We need the corner piece of a toy construction frame, 200,000 a year. It joins two connectors at a right angle, and a child pushes them in and pulls them out by hand.

Take the point where the two axes cross as datum. Both connector centres lie equally far from it and 53 mm from each other, because gears on them mesh. Each connector's shoulder is 9.5 mm from its centre and must stop against the elbow.

On one axis comes a square plug: 15.95 mm at its corners, 16.15 mm over 3 mm lands in the middle of each side, 10.5 mm long. On the other come two springy blades, 16.5 mm over their outer faces at the widest, 15.95 mm high and 11.7 mm long. Between them stands a snap pin, up to 8 mm thick, that reaches 16.2 mm past the shoulder.

Gears run 18.5 mm to either side of the plane of the axes. A leaning hand bends the joints by up to 0.5 N m. Indoor use.

Centres 53 mm apart across a right angle lie 53/√2 = 37.5 mm from the corner. Less the 9.5 mm shoulder, each socket mouth stands 28.0 mm out.

Injection-moulded ABS gives a stiff corner whose walls still bow slightly for the plug's lands. The sockets are 16.0 mm square, so corners have 0.05 mm of play and lands are 0.15 mm tight. They run parallel for 6 mm, where the grip is, and are drafted 0.6 degrees beyond. A 0.4 mm lead-in helps a child find the mouth.

The outside is 19 mm square, which leaves 1.5 mm walls. At 0.5 N m such a section sees about 1 MPa, so the fit governs and not the wall.

The mould parts in the plane of the legs, with a sliding core for each socket. One core runs through to the back wall and the other meets its side, so the corner is hollow, clears the snap pin and has no thick lump to sink.

The model, in build123d:

```python
"""Elbow."""

from functools import cache
from math import atan2, degrees, sqrt
from build123d import *

WALL = 1.5
DRAFT = 0.6  # long cores and square sides
LEAD = 0.4  # lead-in of the sockets
SQUARE = 19
CORNER = 1.5
SOCKET, SOCKET_CORNER = SQUARE - 2 * WALL, 0.6
SEAT = 6  # parallel length of sockets and plugs
TUBE_LENGTH = 34
SPACING = TUBE_LENGTH + SQUARE  # between gears in mesh
ELBOW_REACH = SPACING / sqrt(2)  # gears at the two ends of an elbow mesh too
ELBOW_LEG = ELBOW_REACH - SQUARE / 2


def square(size, corner, z=0):
    with BuildSketch(Plane.XY.offset(z)) as sketch:
        RectangleRounded(size, size, corner)
    return sketch.sketch


def upper(part):
    return part.edges().group_by(Axis.Z)[-1]


def drafted(sketch, height, angle=DRAFT):
    """A sketch drawn up along z, its sides leaning in."""
    with BuildPart() as part:
        extrude(sketch, height, dir=(0, 0, 1))
        draft(part.faces().sort_by(Axis.Z)[1:-1], Plane.XY.offset(sketch.bounding_box().min.Z), angle)
    return part.part


def facing(origin, way):
    """A place whose z axis points along x or y."""
    return Plane(origin, x_dir=(0, 0, 1), z_dir=way).location


@cache
def socket(depth, size=SOCKET, seat=SEAT, corner=SOCKET_CORNER, lead=LEAD, lead_length=LEAD):
    """The room of a square socket, from its mouth along z."""
    with BuildPart() as room:
        extrude(square(size + 2 * lead, corner + lead), lead_length, taper=degrees(atan2(lead, lead_length)))
        if seat:
            extrude(square(size, corner), seat)
        if depth > seat:
            add(drafted(square(size, corner, seat), depth - seat))
    return room.part


def elbow_sockets():
    """The long core reaches the back wall; the short one meets its side."""
    return (
        facing((ELBOW_LEG, 0, 0), (-1, 0, 0)) * socket(ELBOW_LEG + SOCKET / 2 - 0.2),
        facing((0, ELBOW_LEG, 0), (0, -1, 0)) * socket(ELBOW_LEG - SOCKET / 2 + 1),
    )


half, past = SQUARE / 2, ELBOW_LEG + 2 * CORNER
with BuildPart() as elbow:
    with BuildSketch() as plan:
        Polygon((-half, -half), (past, -half), (past, half), (half, half), (half, past), (-half, past), align=None)
        fillet(plan.vertices().sort_by_distance((-half, -half))[0], 2)
        fillet(plan.vertices().sort_by_distance((half, half))[0], 0.5)
    add(drafted(plan.sketch, half))
    fillet(upper(elbow), CORNER)
    mirror(about=Plane.XY)
    for way in ((1, 0, 0), (0, 1, 0)):
        split(bisect_by=Plane(Vector(way) * ELBOW_LEG, z_dir=way), keep=Keep.BOTTOM)
    add(elbow_sockets(), mode=Mode.SUBTRACT)

result = elbow.part
```
